At the moving knee of a tilt linkage, two rocker plates 12 mm thick must stand exactly 37 mm apart and act as one. This part joins them there, around the knee pin of 24.95 mm diameter, which fits closely in the plates' own bores. The plates' ends are rounded to a 23 mm radius about the pin. An actuator pushes on the pin just outside each plate with up to 16 kN, and the two do not always push equally, so the plates tend to twist against each other. The linkage works outdoors at a few degrees a second. Sixty of these parts are wanted a year.

A spacer tube welded between the plates sets their distance and ties them against twist. It is turned from thick-walled S355 tube, which saves drilling out solid bar. Both ends are faced, because the 37 mm length fixes the gap.

The bore is 26 mm. That leaves about 1 mm of clearance on the pin, so the plates alone guide it and weld shrinkage in the tube cannot grip it. The tube needs no reaming afterwards.

The outside diameter is 34 mm, a 4 mm wall. The plates' ends are 46 mm across, so a 6 mm ledge is left all round for the fillet weld. All edges have 0.5 mm chamfers. The tube is painted with the rocker.

CAD program (FreeCAD, mm):

```python
"""Knee tube."""

import FreeCAD as App
import Part
from FreeCAD import Vector

HEAVY = 12
PIN_D = 25
SPACER_D = 34
KNEE_HALF = 30.5


def turned(profile):
    """Revolves a profile of (radius, z) about z."""
    points = [Vector(x, 0, z) for x, z in profile]
    face = Part.Face(Part.makePolygon(points + points[:1]))
    return face.revolve(Vector(0, 0, 0), Vector(0, 0, 1), 360)


KNEE_TUBE_L = 2 * (KNEE_HALF - HEAVY)
d = SPACER_D
bore = PIN_D + 1
length = KNEE_TUBE_L

r, b = d / 2, bore / 2
tube = turned([(b + 0.5, 0), (r - 0.5, 0), (r, 0.5), (r, length - 0.5), (r - 0.5, length), (b + 0.5, length), (b, length - 0.5), (b, 0.5)])

result = tube
Part.show(result)
```
